- Purpose: hold one end of a control box under the side beam of a rail cart.
- Datum: the beam's flat underside, and the vertical plane of its inner face. The underside reaches 75 mm outward from that plane.
- The box's end wall is vertical and square to the beam. It has two M8 nuts, 35 and 110 mm below the underside and 27.5 mm outward from the plane.
- At one end of the box, hinge leaves begin 51 mm outward from the plane.
- The box weighs about 20 kg. Allow 3 g for rail joints and buffers, in any direction.
- The box must come off for repair; the hanger stays on the cart.
- The two hangers are welded 2.4 mm further apart than the box is long, so that it goes in between them. At the end without hinges, a shim fills what is left of this gap.
- Two per cart, one at each end of the box: 240 a year.

At 3 g the box pulls with 20 × 9.81 × 3 = 590 N. If one hanger takes it all along the track, 73 mm below its weld, the moment is 43 N m. A 50 × 50 × 5 angle has a section modulus of about 3 cm³, so it sees some 14 MPa.

Angle suits the job because one leg lies flat against the box's end wall, or against the shim on it, and the other stiffens it. The 50 mm leg also stops 1 mm short of the hinges. I saw it from S235 to 145 mm and weld its end under the beam.

Two 9 mm holes take the M8 bolts. They are 35 mm from either end, so the piece can be turned end for end and serves both ends of the box.

The model, in CadQuery:

```python
"""Box hanger. x runs outward from the plane of the beam's inner face; z runs along the hanger, and either end may be the one under the beam."""

import cadquery as cq

HANGER_LEG, HANGER_T, HANGER_L, HANGER_END = 50, 5, 145, 35
CLEAR = {4: 4.5, 5: 5.5, 6: 6.6, 8: 9, 10: 11, 16: 17.5, 20: 22}


def angle_bar(length):
    """Angle 50 x 5 along z with its corner on the axis."""
    return (
        cq.Workplane("XY")
        .polyline([
            (0, 0),
            (HANGER_LEG, 0),
            (HANGER_LEG, HANGER_T),
            (HANGER_T, HANGER_T),
            (HANGER_T, HANGER_LEG),
            (0, HANGER_LEG),
        ])
        .close()
        .extrude(length)
    )


ANGLE_HOLE_AT = (HANGER_LEG + HANGER_T) / 2
HANGER_HOLES = [(ANGLE_HOLE_AT, up) for up in (HANGER_END, HANGER_L - HANGER_END)]
length = HANGER_L
hole = CLEAR[8]
places = HANGER_HOLES

holes = cq.Workplane("XZ").pushPoints(places).circle(hole / 2).extrude(-HANGER_T)

result = angle_bar(length).cut(holes)
```
